- Inner half of a robot arm's shoulder, beside the wearer. Datum: where lift axis x and swing axis y cross; y toward the wearer, z up.
- Servo cradle: 96 mm round, end face at y = -9. M4 inserts at (x, z) = (-40, -13.3), (-36.3, 19.6), (37.7, 18.8), (11.8, 39.5).
- Lift shaft: 10 mm, along x, ending at x = -33. Its flat at y = 3 carries a 4 mm crank, with M4 screws at (-58, ±13); the screws into the first two inserts pass through it too. Its edge lies 7 mm outside the corners (-58, -13), (-40, -13.3), (-36.3, 19.6) and (-58, 18.5), and at z = 15.5 to 25.5 a lug runs on through the guard.
- A guard's face at x = -65.6 stops this part.
- The upper arm's 22 mm wide support swings from -137° to 2° (0° forward, 90° up), within radius 47 and y = -1.3. Its end on the swing axis is 31 mm round.
- Two 4 mm leads arrive here; one plugs into the servo at (x, z) = (9, 22.1), y = -17.9, in the flank that faces 22.5°.
- Body stays below y = 10.
- A 38 N knock, 690 mm ahead, pulls each crank screw at x = -58 with 0.53 kN. Servo: 55 °C.
- Two yearly.

The part is a disc of 106 mm, 18 mm thick, with a neck toward the shaft. A 2 mm deep recess centres the cradle, and four countersunk M4 screws hold it. Behind the recess, a fan-shaped room down to y = 0 clears the swinging support and leaves a 7 mm floor.

The neck has a channel for the shaft and a seat that lets the crank lie flush. The two screws at x = -58 go right through to lock nuts in hexagon pockets. Under each nut are 6.5 mm of plastic, and 530 N over 25 × 6.5 mm of edge is about 3 MPa in shear.

The leads lie in a bay sunk 7 mm, out of the wearer's way. The plug's well has a slit to the rim, so the base goes on over a plugged lead. Slots let air to the servo.

PETG stands the warmth. It prints on the wearer's side, with the cradle's seat upward, and with support in the crank's seat and the leads' bay.

CAD program (CadQuery, mm):

```python
"""Shoulder base. The inner black disc, with the neck that takes the lift shaft."""

import math
import cadquery as cq

SWING_RANGE = (-45, 90)
OVERRUN = 2  # hard stops beyond the ranges
SERVO_W = 33.5
HORN_D = 26
SOCKET_AT = 17
M4_CLEAR = 4.5
M4_SINK = 9
RED_BACK = -12
GAP = 1
BOOM_NOSE = -69
SHAFT_D, SHAFT_L, SHAFT_X = 10, 210, -243
SHAFT_FLAT = 3
SHAFT_SCREWS = (-58, -40)
SHAFT_PLAY = 0.3
CRANK_R = 7
CRANK_PLAY = 0.3
NECK_SCREWS = [(SHAFT_SCREWS[0], s * 13) for s in (-1, 1)]  # through the crank and the shoulder's neck
NECK_NUT_FLATS, NECK_NUT_Y = 7.3, -3.5  # pockets for their M4 lock nuts
GUARD_T = 2.4
LIFT_LUG = (15.5, 25.5)
SHOULDER_D = 106
DRUM_D = 96
BASE_BACK, BASE_SEAT, NECK_Z, NECK_END = 7, -9, (-24, 29), BOOM_NOSE + GAP + GUARD_T
TAIL_ANGLE = 90 + sum(SWING_RANGE) / 2  # the servo's tail lies opposite the middle of the swing
CRADLE_SCREWS = [(a, s * b) for s in (1, -1) for a, b in ((3, 42), (32, 26))]  # along and across the servo
LUG_W = 22
IDLER_HEAD = HORN_D + 5
LEAD_WAY, LEAD_SLIT = (16, 21), 5  # room for a plug and its lead
BAY_FROM, BAY_WINDOW, BAY_BAR, BAY_W, BAY_DEEP = 21, 28, 36, (32, 38), 7  # along the servo: the leads' sunk bay, its window, and the bar for their clips
BASE_CLIPS = [(42, s * 13.4) for s in (-1, 1)]  # their screws, along and across the servo
VENT = (20, 5)
VENT_R = 32
VENT_ANGLES = range(-118, -17, 25)
CLIP_PILOT = 2.7


def layer(y):
    """The sketch plane (x, z) at y. Its normal is -y, so a negative extrusion goes toward +y."""
    return cq.Workplane("XZ", origin=(0, y, 0))


def polar(radius, angle):
    return radius * math.cos(math.radians(angle)), radius * math.sin(math.radians(angle))


def turned(spots, angle):
    c, s = polar(1, angle)
    return [(a * c - b * s, a * s + b * c) for a, b in spots]


def bore(spots, d, start, end):
    """Cylinders from y = start to y = end."""
    return layer(start).pushPoints(spots).circle(d / 2).extrude(start - end)


LUG_STOPS = (SWING_RANGE[0] - OVERRUN - 90, SWING_RANGE[1] + OVERRUN - 90)


def lug_sweep(radius, start, end, spare=0):
    """What the upper arm's lug sweeps between its stops."""
    first, last = LUG_STOPS
    corners = [polar(2 * radius, first + k * (last - first) / 3) for k in range(4)]
    sweep = layer(start).polyline([(0, 0), *corners]).close().extrude(start - end)
    for angle in (first, last):
        sweep = sweep.union(
            layer(start)
            .transformed(rotate=(0, 0, angle))
            .rect(2 * radius, LUG_W + 2 * spare, centered=(False, True))
            .extrude(start - end)
        )
    return sweep.intersect(layer(start).circle(radius).extrude(start - end))


def shaft_channel(length):
    """Open toward the crank, and roofed at 45 degrees, since it is printed lying."""
    radius = (SHAFT_D + SHAFT_PLAY) / 2
    corner = radius / math.cos(math.radians(22.5))
    return (
        cq.Workplane("YZ", origin=(NECK_END, 0, 0))
        .moveTo(radius, -radius)
        .lineTo(radius, radius)
        .lineTo(0, radius)
        .threePointArc(polar(radius, 112.5), polar(radius, 135))
        .lineTo(*polar(corner, 157.5))
        .lineTo(*polar(corner, 202.5))
        .lineTo(*polar(radius, 225))
        .threePointArc(polar(radius, 247.5), (0, -radius))
        .close()
        .extrude(length)
    )


CRANK_SCREWS = turned(CRADLE_SCREWS[:2], TAIL_ANGLE)
CRANK_CORNERS = [NECK_SCREWS[0], *CRANK_SCREWS, (SHAFT_SCREWS[0], LIFT_LUG[1] - CRANK_R)]
CRANK_T = BASE_BACK - SHAFT_FLAT


def crank_seat():
    """It runs out through the neck's end."""
    return (
        layer(SHAFT_FLAT)
        .polyline([(NECK_END, CRANK_CORNERS[0][1]), *CRANK_CORNERS, (NECK_END, CRANK_CORNERS[-1][1])])
        .close()
        .offset2D(CRANK_R + CRANK_PLAY)
        .extrude(-CRANK_T)
    )


def on_servo(y, start, length, wide, across=0):
    """A rounded block that lies along the swing servo, from y to the base's back."""
    return (
        layer(y)
        .transformed(rotate=(0, 0, TAIL_ANGLE))
        .center(start + length / 2, across)
        .rect(length, wide)
        .extrude(y - BASE_BACK)
        .edges("|Y")
        .fillet(1)
    )


face, clip_seat = RED_BACK + GAP, BASE_BACK - BAY_DEEP

neck = (
    layer(face)
    .moveTo(NECK_END, NECK_Z[0])
    .rect(-NECK_END, NECK_Z[1] - NECK_Z[0], centered=False)
    .extrude(face - BASE_BACK)
)
part = (
    layer(face)
    .circle(SHOULDER_D / 2)
    .extrude(face - BASE_BACK)
    .union(neck)
    .edges("|Y")
    .filter(lambda e: NECK_END + 1 < e.Center().x < 0)
    .fillet(10)
)
part = part.faces(">Y").edges().filter(lambda e: e.Center().x > NECK_END + 0.5).chamfer(1.5)
part = part.cut(bore([(0, 0)], DRUM_D + 0.4, face, BASE_SEAT))

# room for the upper arm's swinging support, and for its round end on the axis
part = part.cut(lug_sweep(DRUM_D / 2 - 0.5, face, 0, 0.5))
part = part.cut(bore([(0, 0)], IDLER_HEAD + 2 * GAP, face, 0))

part = part.cut(shaft_channel(SHAFT_X + SHAFT_L + GAP - NECK_END))
part = part.cut(crank_seat())
part = part.cut(bore(NECK_SCREWS, M4_CLEAR, face, SHAFT_FLAT))
nut_corners = [polar(NECK_NUT_FLATS / 2 / math.cos(math.radians(30)), angle) for angle in range(30, 390, 60)]
for x, z in NECK_SCREWS:
    part = part.cut(
        layer(NECK_NUT_Y).center(x, z).polyline(nut_corners).close().extrude(NECK_NUT_Y - face)
    )
part = (
    part.copyWorkplane(cq.Workplane("ZX", origin=(0, BASE_BACK, 0)))
    .pushPoints([(z, x) for x, z in turned(CRADLE_SCREWS, TAIL_ANGLE)])
    .cskHole(M4_CLEAR, M4_SINK, 90)
)

# The plug's well has a slit to the rim, so that the base goes on over the plugged lead. Air comes in by the slots below and leaves by well and window
part = part.cut(on_servo(face, SOCKET_AT - LEAD_WAY[0] / 2, *LEAD_WAY, -(SERVO_W + LEAD_WAY[1] - 2) / 2))
part = part.cut(on_servo(face, BAY_WINDOW, BAY_BAR - BAY_WINDOW, BAY_W[0] - 6))
part = part.cut(on_servo(face, SOCKET_AT - LEAD_SLIT / 2, LEAD_SLIT, SHOULDER_D / 2, -SHOULDER_D / 2))
part = part.cut(
    layer(face)
    .polarArray(VENT_R, VENT_ANGLES.start, VENT_ANGLES.step, len(VENT_ANGLES), fill=False)
    .slot2D(*VENT)
    .extrude(face - BASE_BACK)
)

# the clips and their screws lie below the face that is toward the wearer's shoulder
part = part.cut(on_servo(clip_seat, BAY_FROM, SHOULDER_D / 2, BAY_W[0]))
part = part.cut(on_servo(clip_seat, BAY_BAR - 1, SHOULDER_D / 2, BAY_W[1]))
part = part.cut(on_servo(clip_seat, BAY_FROM, LEAD_SLIT, LEAD_WAY[0], -BAY_W[0] / 2))
part = part.cut(bore(turned(BASE_CLIPS, TAIL_ANGLE), CLIP_PILOT, clip_seat, face))

result = part
```
